A tilting cradle carries 200 kg of work between two cheeks. This is its end on the motor's side, through which all the tilt torque passes.

Measure from the tilt axis. The cradle's beam is a mild steel channel, open below: 260 mm wide outside, 10 mm thick, top at +99 mm, legs down to −105 mm. It ends 17 mm short of the reducer's output face. That output is 176 mm across with eight M12 threads on a 140 mm circle; screws can come only from inside the cradle, and so can the input gear's screw and a sealing cap, which go into the output's 35 mm bore. Beyond the output face, the reducer's fixed case, 204 mm across, begins after 11 mm and the fixed cheek after 28 mm. A thin lid under the beam needs two M5 threads here, at ±95 mm.

Peak torque is 2,530 N m, and the end bears about 2 kN of weight. The seat must line up with the seat of the bearing's trunnion at the beam's far end. 150 a year.

Torque has to pass from a bolt circle into a channel's walls, and a flat plate across the channel's end does that directly. It is plasma-cut from 20 mm S235, which welds well to the beam.

The plate is 276 mm wide and stands 8 mm outside the channel at both sides and on top, as a ledge for the fillet weld. Its lower edge is flush, so the lid lies flat, and has the two M5 threads.

Welding would pull a finished bore out of line. The seat, 176 mm across and 3 mm deep, is therefore bored afterwards, with the cradle standing on the far end's finished seat. That leaves 17 mm under the screw heads, 8 mm to the reducer's case and 25 mm to the cheek.

Each M12 joint carries 2,530 / (8 × 0.07) = 4.5 kN by friction. A 60 mm hole opens the middle for the input gear's screw and the cap, and four 9 mm holes hold the cradle for machining.

CAD program (build123d, mm):

```python
"""Cradle drive end, lying on its inner face: the tilt axis is Z, toward the motor, and Y is up in the cradle."""

import math
from collections import namedtuple
from build123d import *

X, Y, Z, ORIGIN = Vector(1, 0, 0), Vector(0, 1, 0), Vector(0, 0, 1), Vector(0, 0, 0)
CUT = Mode.SUBTRACT
LEAD_IN = 0.5
PITCH = {2.5: 0.45, 3: 0.5, 4: 0.7, 5: 0.8, 6: 1, 8: 1.25, 10: 1.5, 12: 1.75, 16: 2}  # ISO 261 coarse
CLEARANCE = {2.5: 2.9, 3: 3.4, 4: 4.5, 5: 5.5, 6: 6.6, 8: 9, 10: 11, 12: 13.5, 16: 17.5}  # ISO 273 medium
COUNTERBORE = {3: 6, 4: 8, 5: 10, 6: 11, 8: 15, 10: 18, 12: 20, 16: 30}
Servo = namedtuple("Servo", "square stator brake encoder pilot pilot_h pcd m flange shaft shaft_l key facing")
SERVO_130 = Servo(130, 120, 45, 32, 110, 5, 145, 8, 12, 22, 55, 6, -1)  # 2 kW, 7.7 N m
Cyclo = namedtuple("Cyclo", "flange body back thick case face carrier pcd m n out_pcd out_m out_n bore wall servo")
CYCLO_110 = Cyclo(244, 204, 14, 20, 60, 71, 176, 226, 10, 12, 140, 12, 8, 35, 50, SERVO_130)
STAND_X = 390
TILT_SEAT_X = STAND_X - 2
TILT_FLANGE_X = TILT_SEAT_X + CYCLO_110.thick
CRADLE_X = 340
CRADLE_END_T = 20
CRADLE_W = 260
CRADLE_TOP = 99
CRADLE_BOTTOM = -105
CRADLE_IN = CRADLE_X - CRADLE_END_T
Drilled = namedtuple("Drilled", "at out d depth tap tap_depth flat ream", defaults=(0, 0, False, False))
Pocket = namedtuple("Pocket", "floor out w h r depth core fit angle lead_in", defaults=(0, False, 0, LEAD_IN))


def facing(at, out, angle=0):
    """The plane through a point with that normal, turned about it by angle."""
    out = Vector(out).normalized()
    across = Y if abs(out.X) > 0.99 else (X - out * out.X).normalized()
    return Plane(Vector(at), x_dir=across.rotate(Axis(ORIGIN, out), angle), z_dir=out)


def toward(at, out, angle=0):
    return facing(at, out, angle).location


def polar(r, angle):
    return r * math.cos(math.radians(angle)), r * math.sin(math.radians(angle))


def ring(centre, out, pcd, count, start=0):
    """Points on a bolt circle."""
    plane = facing(centre, out)
    return [plane.from_local_coords(polar(pcd / 2, start + 360 * k / count)) for k in range(count)]


def grid(centre, out, w, h):
    """The corners of a rectangle, or the ends of a line if a side is 0."""
    plane = facing(centre, out)
    return [plane.from_local_coords(p) for p in sorted({(a * w / 2, b * h / 2) for a in (-1, 1) for b in (-1, 1)})]


def outline(corners):
    """A face from corners (x, y) or (x, y, radius)."""
    points, ends, edges = [Vector(*c[:2]) for c in corners], [], []
    for k, corner in enumerate(corners):
        here = points[k]
        back, on = (points[k - 1] - here).normalized(), (points[(k + 1) % len(points)] - here).normalized()
        radius, half = corner[2] if len(corner) > 2 else 0, math.radians(back.get_angle(on)) / 2
        middle = here + (back + on).normalized() * (radius / math.sin(half) - radius) if radius else None
        ends.append((here + back * (radius / math.tan(half)), middle, here + on * (radius / math.tan(half))))
    for k, (start, middle, end) in enumerate(ends):
        if (start - ends[k - 1][2]).length > 1e-6:
            edges.append(Edge.make_line(ends[k - 1][2], start))
        if middle is not None:
            edges.append(Edge.make_three_point_arc(start, middle, end))
    face = Face(Wire(edges))
    return face if face.normal_at().Z > 0 else -face


def panel(x0, x1, y0, y1, r=0):
    return outline([(x0, y0, r), (x1, y0, r), (x1, y1, r), (x0, y1, r)])


def centred(w, h, r=0, at=(0, 0)):
    return panel(at[0] - w / 2, at[0] + w / 2, at[1] - h / 2, at[1] + h / 2, r)


def rod(at, way, d, length, mode=Mode.ADD):
    extrude(Face(Wire.make_circle(d / 2, facing(at, way))), length, dir=Vector(way).normalized(), mode=mode)


def turned(profile, at=ORIGIN, way=Z, mode=Mode.ADD):
    """Revolves a profile (r, z) about a line."""
    revolve(toward(at, way) * (Plane.XZ * outline(profile)), Axis(Vector(at), way), mode=mode)


def plain(points, out, d, depth):
    """Flat-bottomed or through holes."""
    return [Drilled(Vector(p), out, d, depth, flat=True) for p in points]


def clear(points, out, m, depth, sink=0):
    """Clearance holes for a screw size, counterbored sink deep."""
    return (plain(points, out, COUNTERBORE[m], sink) if sink else []) + [Drilled(Vector(p), out, CLEARANCE[m], depth) for p in points]


def tapped(points, out, m, depth):
    """Tapped holes, drilled two pitches past the thread."""
    return [Drilled(Vector(p), out, round(m - PITCH[m] + 0.01, 1), depth + 2 * PITCH[m], m, depth) for p in points]


def drill(holes):
    """Cuts holes; threads stand at their major diameter."""
    for wide in sorted({h.d for h in holes}, reverse=True):
        tools = []
        for h in (h for h in holes if h.d == wide):
            r, point = h.d / 2, 0 if h.flat else 0.3 * h.d
            mouth = [(h.tap / 2, 0), (h.tap / 2, -h.tap_depth), (r, -h.tap_depth)] if h.tap else [(r, 0)]
            tools.append(toward(h.at, h.out) * Solid.revolve(Plane.XZ * outline([(0, 0), *mouth, (r, -h.depth), (0, -h.depth - point)]), 360, Axis.Z))
        add(tools, mode=CUT)


def seat(floor, out, d, depth, core=0, fit=False):
    """A round machined face or bore over a cored hole; a fit has a lead-in."""
    return Pocket(Vector(floor), out, d, d, d / 2, depth, core, fit)


def machine(pockets):
    for p in pockets:
        if p.fit:
            turned([(0, 0), (p.r, 0), (p.r, p.depth - p.lead_in), (p.r + p.lead_in, p.depth), (0, p.depth)], p.floor, p.out, CUT)
        elif p.w == p.h == 2 * p.r:
            rod(p.floor, p.out, p.w, p.depth, CUT)
        else:
            extrude(facing(p.floor, p.out, p.angle) * centred(p.w, p.h, p.r), p.depth, dir=p.out, mode=CUT)


LID_SCREW_Y = 95
CRADLE_LID_HOLES = tapped([(y, CRADLE_BOTTOM, CRADLE_END_T / 2) for y in (-LID_SCREW_Y, LID_SCREW_Y)], -Y, 5, 12)
CRADLE_TOOLING = clear(grid(Z * CRADLE_END_T, Z, 210, 130), Z, 8, CRADLE_END_T)
DRIVE_END_POCKETS = [seat(Z * (TILT_FLANGE_X - CYCLO_110.face - CRADLE_IN), Z, CYCLO_110.carrier, CRADLE_X - TILT_FLANGE_X + CYCLO_110.face, 60, True)]
DRIVE_END_HOLES = CRADLE_LID_HOLES + clear(ring(Z * CRADLE_END_T, Z, CYCLO_110.out_pcd, CYCLO_110.out_n), Z, 12, CRADLE_END_T) + CRADLE_TOOLING


def cradle_end_blank():
    half = CRADLE_W / 2 + 8
    with BuildSketch() as sketch:
        add(outline([(-half, CRADLE_BOTTOM, 6), (half, CRADLE_BOTTOM, 6), (half, CRADLE_TOP + 8, 26), (-half, CRADLE_TOP + 8, 26)]))
        Circle(30, mode=CUT)
    return sketch.sketch.face()


sketch = cradle_end_blank()
t = CRADLE_END_T
holes = DRIVE_END_HOLES
pockets = DRIVE_END_POCKETS

with BuildPart() as part:
    extrude(sketch, t, dir=Z)
    machine(pockets)
    drill(holes)

result = part.part
```
